The coach's shoe presses this bar to load a pitching machine. Two 16 mm square rails run from it to the pedal's pivot. Take the outer face of the first rail as zero and measure along the bar.

The first rail's centre is at 8 mm. It comes with a 45 degree mitred end and carries the spring. The second rail's centre is at 80 mm, and its square end butts against the bar's side. At 44 mm the bar lands on a padded frame tube, which ends the stroke.

The shoe, about 100 mm wide, needs its place beyond the second rail, with an 11 mm wide grit tape under it. Worst case: a 500 N tread centred at 134 mm, of which the spring takes 250 N at the first rail and the stop 250 N. Wet shoes, outdoor storage. Quantity: 4,000 a year.

A shoe 100 mm wide beside a rail that ends at 88 mm leads to a bar 196 mm long, which leaves 108 mm free.

If the second rail helps with nothing, the bar bends most at the first one: 500 x 126 - 250 x 36 = 54 N·m. A 16 mm square tube with 1.5 mm walls then sees 153 MPa, so S355 leaves a factor of 2.3. The same section as the rails lets the joints meet flush, and with 2.5 mm corners its top has exactly the 11 mm flat that the tape needs.

The near end is cut at 45 degrees to match the first rail, so the weld closes both tubes there. The far end is square and takes a plug. There are no holes. The bar is sawn, welded in the pedal's jig and powder-coated with it.

The part in OpenSCAD (millimetres):

```openscad
// Foot bar.

$fn = 96;

WALL = 1.5;
RAIL = 16;
RAIL_R = 2.5;
FOOT_BAR_L = 196;
MITRE = 45;  // between first rail and foot bar: each rail fits its own place only

module rounded_square(side, corner) {
    offset(r = corner)
        square(side - 2 * corner, center = true);
}

module square_tube(side, corner, start, end) {
    translate([start, 0, 0])
        rotate([90, 0, 90])
            linear_extrude(height = end - start)
                difference() {
                    rounded_square(side, corner);
                    rounded_square(side - 2 * WALL, corner - WALL);
                }
}

// the tube starts long, and the mitre trims it to length
run = RAIL * tan(MITRE);

module waste() {
    linear_extrude(height = 2 * RAIL, center = true)
        polygon([
            [RAIL / 2 + run, -RAIL],
            [RAIL / 2 - run, RAIL],
            [-2 * RAIL, RAIL],
            [-2 * RAIL, -RAIL],
        ]);
}

module bar() {
    difference() {
        square_tube(RAIL, RAIL_R, -RAIL, FOOT_BAR_L);
        waste();
    }
}

bar();
```
